After a motor's stator is wound, each slot must be shut so that no wire can slip out toward the rotor or touch bare iron.

- There are 36 slots in a core 165 mm long. Each has a 3.2 mm mouth between two iron lips, whose backs lie 71 mm from the axis.
- A paper liner 0.25 mm thick covers the slot's sides and bottom and ends at the lips. The space inside it is 5.9 mm wide at 71 mm from the axis and 6.5 mm at 74.5 mm. The liner stands 4 mm out of the core at each end.
- The rotor's surface turns 69.55 mm from the axis.
- The closing piece is pushed in endwise over the wires, then varnished in place.
- Temperature up to 155 °C; inverter supply of 200 V.
- 108,000 pieces a year.

A flat strip would close the mouth but leave a seam along each edge, where a wire could find the iron. I make a channel instead. Its web lies behind the lips, and its legs reach 3.5 mm down inside the liner.

Behind its bends the channel is 6 mm wide, so it can't be pushed through the 3.2 mm mouth. Its face stays 71 - 69.55 = 1.45 mm from the rotor.

The material is aramid paper, for the 155 °C and the varnish. It is 0.4 mm thick, since the piece is pushed its whole length over packed wires: it is (0.4 / 0.25)³ = 4 times as stiff in bending as paper of the liner's thickness. The length of 173 mm matches the liner, so the lap continues to the end of both cuffs.

Blanks are cut on a steel-rule die and formed hot, with an inside bend of 0.5 mm.

The part in CadQuery (millimetres):

```python
"""Slot wedge. A channel that shuts the slot; its legs lap inside the liner's."""

from math import cos, pi, tan
import cadquery as cq

STATOR_L = 185
END_PACKET = 10
CORE_L = STATOR_L - 2 * END_PACKET
SLOTS = 36
TOOTH_W = 6
SLOT_TOP = 71
LINER_T, CUFF, WEDGE_T, WEDGE_LEG, WEDGE_BEND = 0.25, 4, 0.4, 3.5, 0.5
SLOT_LEAN = pi / SLOTS  # the teeth have parallel sides


def slot_half(inset, x):
    """Half a slot's width at the radius x."""
    return x * tan(SLOT_LEAN) - (TOOTH_W / 2 + inset) / cos(SLOT_LEAN)


LINER_L, LAP_R = CORE_L + 2 * CUFF, SLOT_TOP + WEDGE_LEG


def wedge_form(inset):
    """What the wedge's outside encloses, or with an inset its inside."""
    corners = [(x, slot_half(LINER_T + inset, x)) for x in (SLOT_TOP + inset, LAP_R)]
    return (
        cq.Workplane("XY")
        .polyline([(x, -y) for x, y in corners] + corners[::-1])
        .close()
        .extrude(LINER_L)
        .edges("|Z")
        .edges("<X")
        .fillet(WEDGE_BEND + WEDGE_T - inset)
    )


result = wedge_form(0).cut(wedge_form(WEDGE_T))
```
